A drum stand's cradle opens when a hub slides down its post, and the player wants to find yesterday's position again. This small stop marks it. The hub comes down onto it and is then locked by its own pin, so the stop only feels the empty cradle, 20 N at most.

The post is 29 mm across. It has four dovetail grooves at 90°, with floors 11.5 mm from the axis, 10.6 mm wide there, and 55° flanks. The grooves' lips are rounded to 0.4 mm and their floor corners to 0.5 mm. The stop must slide along it, lock by hand with an M6 screw at 1.5 N m, and not drop off when loose. The screw's tip bears on the left groove, and the middle of its handle, 10 mm in diameter, is 32 mm from the tip.

With the hub at its lowest setting, there are 21 mm of free post below it. 2,000 a year, used outdoors.

Twenty newtons is nothing for an M6 screw. At 1.5 N m it presses with about 1,250 N, and friction at its tip alone holds 250 N. The shape is therefore about sliding and staying on.

I use a half collar whose two edges hook into the front and back grooves, with 0.2 mm of play. Loose, it slides but cannot lift off or turn. Tightened, the screw pushes it away from the post and wedges the hooks.

It is 14 mm high, which leaves 7 mm of movement even under the lowest hub setting. The wall is 5.8 mm. A boss 25 mm from the axis gives the thread over 10 mm of length and still leaves more than 13 mm to the handle for fingers.

With the same section from end to end, it is simply a slice of 6061-T6 extrusion: sawn, drilled, tapped, tumbled and anodised.

CAD program (CadQuery, mm):

```python
"""Memory stop. The origin is on the post's axis at mid-height; +X, where the screw goes in, is the stand's left."""

import math
import cadquery as cq

M6 = 6
BLEND = 1.5
TUBE_D = 29
TUBE_FLOOR = 11.5
TUBE_GROOVE = 10.6
TUBE_PLAY = 0.2
DOVETAIL = 55
LIP_R = 0.4
HOOK_R = 0.3
FLUTE_R = 1.2
FINE_FLUTE = 0.3
HALF_GAP = 1.5
SLEEVE_FLUTES = (46, 58, 70)
SLEEVE_BOSS_R = 25
STOP_L = 14
SLEEVE_WALL = 6
SLEEVE_BOSS_W = 20

bottom = -STOP_L / 2
length = STOP_L
outer = TUBE_D / 2 + SLEEVE_WALL


def polar(length, angle):
    a = math.radians(angle)
    return (length * math.cos(a), length * math.sin(a))


def grooved():
    """The grooved tube, grown by its play."""
    radius = TUBE_D / 2 + TUBE_PLAY
    floor = TUBE_FLOOR + TUBE_PLAY
    slope = math.radians(DOVETAIL)

    def half_width(y):
        return TUBE_GROOVE / 2 - (y - TUBE_FLOOR) / math.tan(slope) - TUBE_PLAY / math.sin(slope)

    low, high = half_width(floor), half_width(radius)
    groove = (
        cq.Workplane("XY", origin=(0, 0, bottom))
        .polyline([(-low, floor), (low, floor), (high, radius), (-high, radius)])
        .close()
        .extrude(length)
    )
    return (
        cq.Workplane("XY", origin=(0, 0, bottom))
        .circle(radius)
        .extrude(length)
        .cut(groove)
        .cut(groove.rotate((0, 0, 0), (0, 0, 1), 180))
        .edges("|Z")
        .filter(lambda e: abs(abs(e.Center().y) - floor) < 0.01)
        .fillet(HOOK_R)
        .edges("|Z")
        .filter(lambda e: abs(e.Center().y) > floor + 1
                and abs(math.hypot(e.Center().x, e.Center().y) - radius) < 0.01)
        .fillet(LIP_R + TUBE_PLAY)
    )


# A half tube whose edges hook into two opposite grooves, with a boss for a screw on its back.
boss = (
    cq.Workplane("XY")
    .box(SLEEVE_BOSS_R, SLEEVE_BOSS_W, length, centered=(False, True, True))
    .edges("|Z and >X")
    .fillet(BLEND)
)
flutes = (
    cq.Workplane("XY", origin=(0, 0, bottom))
    .pushPoints([polar(outer + FLUTE_R - FINE_FLUTE, sign * angle) for angle in SLEEVE_FLUTES for sign in (1, -1)])
    .circle(FLUTE_R)
    .extrude(length)
)
half = (
    cq.Workplane("XY")
    .box(SLEEVE_BOSS_R, 3 * outer, length, centered=(False, True, True))
    .translate((HALF_GAP, 0, 0))
)
screw = cq.Workplane("YZ").circle(M6 / 2).extrude(SLEEVE_BOSS_R)

result = (
    cq.Workplane("XY", origin=(0, 0, bottom))
    .circle(outer)
    .extrude(length)
    .union(boss)
    .edges("|Z")
    .filter(lambda e: abs(math.hypot(e.Center().x, e.Center().y) - outer) < 0.01
            and abs(abs(e.Center().y) - SLEEVE_BOSS_W / 2) < 0.01)
    .fillet(BLEND)
    .cut(flutes)
    .cut(grooved())
    .intersect(half)
    .cut(screw)
)
```
